- Two of these carry a spring balancer between a robot's posts and let it rock by about 20° each way.
- Datum: the post's outer face, z = 0, with z toward the balancer.
- Post: 50 mm bore, 45 mm long; four M6 threads on a 78 mm circle in the outer face.
- Balancer: spherical roller bearing 30 × 62 × 20 mm from z 54 to 74, behind a lip seal for a 36 mm shaft at z 47 to 54.
- The pair of pins also locates the balancer sideways.
- Load: 14.5 kN across each pin, at the bearing's middle.
- The pin goes in from outside, after the balancer is in place. The bearing must be greased from outside.
- Foundry dust and splashes.
- 2,000 a year.

Entry from outside asks for diameters that only step down: 104 mm flange, 49.96 mm shank, 36 mm seal track and 29.98 mm journal. So the pin is turned, and track and journal are ground.

The worst section is the 36 mm step where it leaves the post. The load acts 19 mm further on: 14,500 × 19 / 4,570 = 60 MPa, which 42CrMo4 bears easily.

The shoulder before the journal stands at z 53.8, 0.2 mm short of the bearing. With a pin on each side, the two shoulders hold the balancer sideways without clamping it.

The 11 mm flange has four counterbored holes, so the M6 heads sit flush. An 8 mm hole runs through the pin from an M10x1 port in the flange. Grease put in there comes out behind the bearing and works through the rollers toward the seal.

The model, in build123d:

```python
"""Trunnion pin."""

import functools
import math
from collections import namedtuple
from build123d import *

SHOULDER_Z = 670
PLAY = 0.04
LEAD_IN = 0.4
SLIP = 0.02
PITCH = {4: 0.7, 5: 0.8, 6: 1, 8: 1.25, 10: 1.5, 12: 1.75, 16: 2, 20: 2.5, 30: 2}
PORT_PITCH = {10: 1, 16: 1.5, 75: 1.5}  # DIN 910 plugs and DIN 71412 nipples; bulkhead fittings and glands to EN 60423
CLEARANCE = {4: 4.5, 5: 5.5, 6: 6.6, 8: 9, 10: 11, 12: 13.5, 16: 17.5, 20: 24}
BEARINGS = {"6826": (130, 165, 18), "6815": (75, 95, 10), "6015": (75, 115, 20), "6810": (50, 65, 7), "6008": (40, 68, 15),
            "6902": (15, 28, 7), "6002": (15, 32, 9), "3001": (12, 28, 12), "22206": (30, 62, 20), "22207": (35, 72, 28), "6702": (15, 21, 4),
            "6910": (50, 72, 12)}
WALL_RIGHT = -15
WALL_LEFT = 27
FORK_OUTER = 425
BALANCER_Y = 205
TRUNNION_X = -335
CAN_BOSS = 176
TRUNNION_SEAL = (36, 62, 7)


def face(way, x=0, y=0, z=0):
    """A plane through a point that looks along an axis, out of the metal."""
    normal = [(1 if way[0] == "+" else -1) * (way[1] == axis) for axis in "XYZ"]
    return Plane((x, y, z), (0, 1, 0) if way[1] == "X" else (1, 0, 0), normal)


def polar(radius, angle):
    return radius * math.cos(math.radians(angle)), radius * math.sin(math.radians(angle))


def spots(on, points):
    return [Plane(on.from_local_coords(tuple(point)), on.x_dir, on.z_dir) for point in points]


def circle(on, diameter, count, start=0):
    return spots(on, [polar(diameter / 2, start + 360 * k / count) for k in range(count)])


TRUNNIONS = [face("-Y", TRUNNION_X, WALL_RIGHT - 3, SHOULDER_Z), face("+Y", TRUNNION_X, FORK_OUTER + 3, SHOULDER_Z)]
TRUNNION_CIRCLE = 78
TRUNNION_BOSS = WALL_LEFT - TRUNNIONS[0].origin.Y
CUT = Mode.SUBTRACT


def outline(on, points):
    """A sketch through corners (x, y) or (x, y, radius)."""
    if sum(a[0] * b[1] - a[1] * b[0] for a, b in zip(points, [*points[1:], points[0]])) < 0:
        points = points[::-1]
    with BuildSketch(on) as sketch:
        Polygon(*[point[:2] for point in points], align=None)
        for x, y, radius in (point for point in points if len(point) == 3 and point[2]):
            fillet(sketch.vertices().sort_by_distance((x, y, 0))[0], radius)
    return sketch.sketch


def revolved(places, profile):
    with BuildPart(mode=Mode.PRIVATE) as lump:
        revolve(outline(Plane.XZ, profile), Axis.Z)
    return [on.location * lump.solid() for on in (places if isinstance(places, list) else [places])]


def turned(places, profile, mode=Mode.ADD):
    """Revolves a profile of (radius, height) about the normal of a plane, or of each of several."""
    add(revolved(places, profile), mode=mode)


def stepped(start, outside, inside=(), edge=LEAD_IN):
    """The profile of a turned piece from its steps (diameter, up to height), with the outer corners chamfered; a third size is the chamfer at that step's far end."""
    def chain(steps):
        heights = [start, *(step[1] for step in steps)]
        return [corner for low, (diameter, high, *own) in zip(heights, steps) for corner in ((diameter / 2, low, edge), (diameter / 2, high, *(own or [edge])))]

    corners, profile = chain(outside) + chain(inside or [(0, outside[-1][1])])[::-1], []
    for a, (*b, size), c in zip([corners[-1], *corners], corners, [*corners[1:], corners[0]]):
        into, out = Vector(*b) - Vector(a[:2]), Vector(c[:2]) - Vector(*b)
        if b[0] and into.cross(out).Z > 0 and 0 < size < min(into.length, out.length):
            profile += [tuple(Vector(*b) - into.normalized() * size)[:2], tuple(Vector(*b) + out.normalized() * size)[:2]]
        else:
            profile.append(tuple(b))
    return profile


Cut = namedtuple("Cut", "kind places diameter depth")


def feature(kind, places, diameter, depth):
    return Cut(kind, places if isinstance(places, list) else [places], diameter, depth)


seat, recess, spotfaced, drilled, reamed, tapped, ported = (functools.partial(feature, kind) for kind in ("seat", "recess", "spotfaced", "drilled", "reamed", "tapped", "ported"))
THREADS = {"tapped": PITCH, "ported": PORT_PITCH}


def machine(cuts, drill_point=140):
    """Seats (with a lead-in), recesses, spot faces, and drilled, reamed and threaded holes with their drill points."""
    tools = []
    for kind, places, diameter, depth in cuts:
        r, point = diameter / 2, math.tan(math.radians(90 - drill_point / 2))
        if kind in THREADS:
            pitch = THREADS[kind][diameter]
            core, floor = r - pitch / 2, depth + 2 * pitch
            wall = [(r, 0), (r, -depth), (core, -depth), (core, -floor), (0, -floor - core * point)]
        elif kind == "seat":
            wall = [(r + LEAD_IN, 0), (r, -LEAD_IN), (r, -depth), (0, -depth)]
        else:
            wall = [(r, 0), (r, -depth), (0, -depth - r * point * (kind in ("drilled", "reamed")))]
        tools += revolved(places, [(0, 0.01), (wall[0][0], 0.01), *wall[1:]])
    add(tools, mode=CUT)


CAN_SEAT = BEARINGS["22206"][2] + TRUNNION_SEAL[2]
TRUNNION_REACH, TRUNNION_FLOAT = BALANCER_Y - CAN_BOSS + CAN_SEAT - TRUNNIONS[0].origin.Y, 0.2  # to the bearing's far face; end play on each side
TRUNNION_PROFILE = stepped(-11, [(104, 0), (50 - PLAY, TRUNNION_BOSS), (TRUNNION_SEAL[0], TRUNNION_REACH - BEARINGS["22206"][2] - TRUNNION_FLOAT),
                                 (BEARINGS["22206"][0] - SLIP, TRUNNION_REACH)], edge=1)
TRUNNION_NIPPLE = face("-Z", z=-11)
TRUNNION_GREASE_WAY = [ported(TRUNNION_NIPPLE, 10, 8), drilled(TRUNNION_NIPPLE, 8, TRUNNION_REACH + 12)]
TRUNNION_CUTS = [recess(circle(face("-Z", z=-11), TRUNNION_CIRCLE, 4, 45), 11, 6), drilled(circle(face("-Z", z=-5), TRUNNION_CIRCLE, 4, 45), CLEARANCE[6], 6)]

with BuildPart() as part:
    turned(Plane.XY, TRUNNION_PROFILE)
    machine(TRUNNION_CUTS + TRUNNION_GREASE_WAY)

result = part.part
```
